Every push or pull of a press actuator, up to 100 kN and 440 kN in a crash, passes through this part, which must strain enough for four bonded 5 x 3 mm foil gauges to give about 1 mV/V. From the rear face of the 175 mm body, which has a 147 mm bore and twelve M8 threads on 161 mm: the bearing cover pushes at 5 with a 79.96 mm register, 3 mm long, and sixteen M8 threads on 92 mm; its overload shoulder, 146 mm across, waits at −5.06; a plate with a 147 mm recess, 3 mm deep, lies at 28, with tips of two M10 lifting screws at 15° and 195° on 161 mm reaching up to 3 mm through it. A 70 mm lock nut turns in the middle, a fixed spigot begins at 30, and an M10 x 0.75 socket takes the wires at 19, 345°. Indoors; 120 a year.

I make it one piece, because a joint beside the gauges would slip and spoil the reading. A rim is clamped to the body, a hub takes the cover, and a thin web between them bends.

The web spans from 110 to 140 mm and is 7 mm thick. Its shear at the hub is 100 kN / (π x 110 x 7) = 41 N/mm², but bending governs. I estimate +510 and −700 microstrain at the gauges, which gives 1.2 mV/V, and up to 350 N/mm² in the 1.5 mm fillets. Both are to be tested. That calls for 42CrMo4, turned, hardened to 40 HRC and ground.

Lips of 146.96 mm centre the rim in body and plate. The front lip ends at −5, so the overload shoulder meets it after 0.06 mm and relieves the web in a crash. I estimate that it lands at 160 kN, and that a blow of 440 kN then leaves 840 N/mm² in the web, which yields at 1100. The hub's 74 mm bore clears the lock nut, and its screw heads are sunk. Two 4 mm pockets clear the lifting screws.

CAD program (build123d, mm):

```python
"""Force sensor."""

from build123d import *

EDGE = 0.5
SPIGOT_PLAY = 0.04
CLEARANCE = {3: 3.2, 4: 4.5, 5: 5.5, 6: 6.6, 8: 9, 10: 11, 12: 13.5}
COUNTERBORE = {4: (8, 4.5), 5: (9.5, 5.5), 6: (11, 6.5), 8: (14, 9), 10: (17, 11), 12: (20, 13)}  # diameter, depth
TUBE_D = 175
REAR_BORE = 147
PAD_R = TUBE_D / 2 - 1  # seats of the fittings
SENSOR_T = 28
RIM_BORE, RIM_FRONT_LIP, RIM_REAR_LIP = 140, 5, 2.5
WEB_Z, WEB_T, WEB_FILLET = 8, 7, 1.5  # 1.2 mV/V at full force, and 350 N/mm2 at most in the fillets
HUB_D, HUB_BORE, HUB_Z = 110, 74, 5  # its front face lies behind the rim's
REGISTER_D, REGISTER_L = 80, 3  # centres the bearing cover
HUB_CIRCLE, HUB_SCREWS, HUB_SCREW = 92, 16, (8, 25)  # they carry the pull, and are tightened crosswise to 42 N m
SOCKET_Z, SOCKET_AT, SOCKET_SEAT = 19, 345, 14
SOCKET_THREAD = (10, 0.75)
LEAD_HOLE_D = 6
SOCKET_TAPPED, SOCKET_DRILL, SOCKET_DRILLED = 7.5, 9.2, 11
REAR_CIRCLE, REAR_SCREWS, REAR_SCREW = 161, 12, (8, 50)  # the socket lies between two of them
LIFT_HOLES, LIFT_THREAD, LIFT_AT = 2, 10, 15  # for M10 swivel hoist rings of 500 kg each
LIFT_RELIEF = 4  # in the sensor's rim, for their tips
UP = (Align.CENTER, Align.CENTER, Align.MIN)
DOWN = (Align.CENTER, Align.CENTER, Align.MAX)


def radial(z, angle, r):
    """A place on a round piece, with z outward and x forward."""
    return Rot(0, 0, angle) * Pos(r, 0, z) * Rot(0, 90, 0)


def bolt_circle(d, count, z=0, start=0, forward=False):
    """Places on a circle, facing rearward or forward."""
    return [Rot(0, 0, start + 360 * k / count) * Pos(d / 2, 0, z) * Rot(180 * forward, 0, 0) for k in range(count)]


def profile(*points):
    """Half the section of a turned piece, from (diameter, z) pairs."""
    with BuildSketch(Plane.XZ) as half:
        with BuildLine():
            Polyline(*[(d / 2, z) for d, z in points], close=True)
        make_face()
    return half.sketch


def counterbored(screw, thickness):
    """The room of a counterbored hole below z = 0."""
    hole_d, (d, depth) = CLEARANCE[screw[0]], COUNTERBORE[screw[0]]
    with BuildPart() as hole:
        revolve(profile((0, 0), (d, 0), (d, -depth), (hole_d, -depth), (hole_d, -thickness), (0, -thickness)), Axis.Z)
    return hole.part


lip, register_z, web_back, end = REAR_BORE - SPIGOT_PLAY, HUB_Z + REGISTER_L + EDGE, WEB_Z + WEB_T, SENSOR_T + RIM_REAR_LIP
with BuildPart() as sensor:
    revolve(profile(
        (HUB_BORE, register_z), (REGISTER_D, register_z), (REGISTER_D, HUB_Z + EDGE), (REGISTER_D + 2 * EDGE, HUB_Z),
        (HUB_D - 2 * EDGE, HUB_Z), (HUB_D, HUB_Z + EDGE), (HUB_D, WEB_Z), (RIM_BORE, WEB_Z), (RIM_BORE, -RIM_FRONT_LIP),
        (lip - 2 * EDGE, -RIM_FRONT_LIP), (lip, EDGE - RIM_FRONT_LIP), (lip, 0), (TUBE_D - 2 * EDGE, 0), (TUBE_D, EDGE),
        (TUBE_D, SENSOR_T - EDGE), (TUBE_D - 2 * EDGE, SENSOR_T), (lip, SENSOR_T), (lip, end - EDGE), (lip - 2 * EDGE, end),
        (RIM_BORE, end), (RIM_BORE, web_back), (HUB_D, web_back), (HUB_D, SENSOR_T), (HUB_BORE, SENSOR_T)), Axis.Z)
    web_edges = sensor.edges().filter_by(GeomType.CIRCLE).filter_by_position(Axis.Z, WEB_Z - 0.1, web_back + 0.1)
    fillet([edge for edge in web_edges if edge.radius > HUB_CIRCLE / 2], WEB_FILLET)
    with PolarLocations(REAR_CIRCLE / 2, REAR_SCREWS):
        Hole(CLEARANCE[REAR_SCREW[0]] / 2)
    with Locations(*bolt_circle(REAR_CIRCLE, LIFT_HOLES, SENSOR_T, LIFT_AT)):
        Cylinder(CLEARANCE[LIFT_THREAD] / 2, LIFT_RELIEF, align=DOWN, mode=Mode.SUBTRACT)
    with Locations(*bolt_circle(HUB_CIRCLE, HUB_SCREWS, SENSOR_T)):
        add(counterbored(HUB_SCREW, SENSOR_T), mode=Mode.SUBTRACT)
    with Locations(radial(SOCKET_Z, SOCKET_AT, PAD_R)):
        Cylinder(SOCKET_SEAT / 2, 2, align=UP, mode=Mode.SUBTRACT)
        Cylinder(SOCKET_THREAD[0] / 2, SOCKET_TAPPED, align=DOWN, mode=Mode.SUBTRACT)
        Cylinder(SOCKET_DRILL / 2, SOCKET_DRILLED, align=DOWN, mode=Mode.SUBTRACT)
        Cylinder(LEAD_HOLE_D / 2, PAD_R - RIM_BORE / 2 + WEB_FILLET, align=DOWN, mode=Mode.SUBTRACT)

result = sensor.part
```
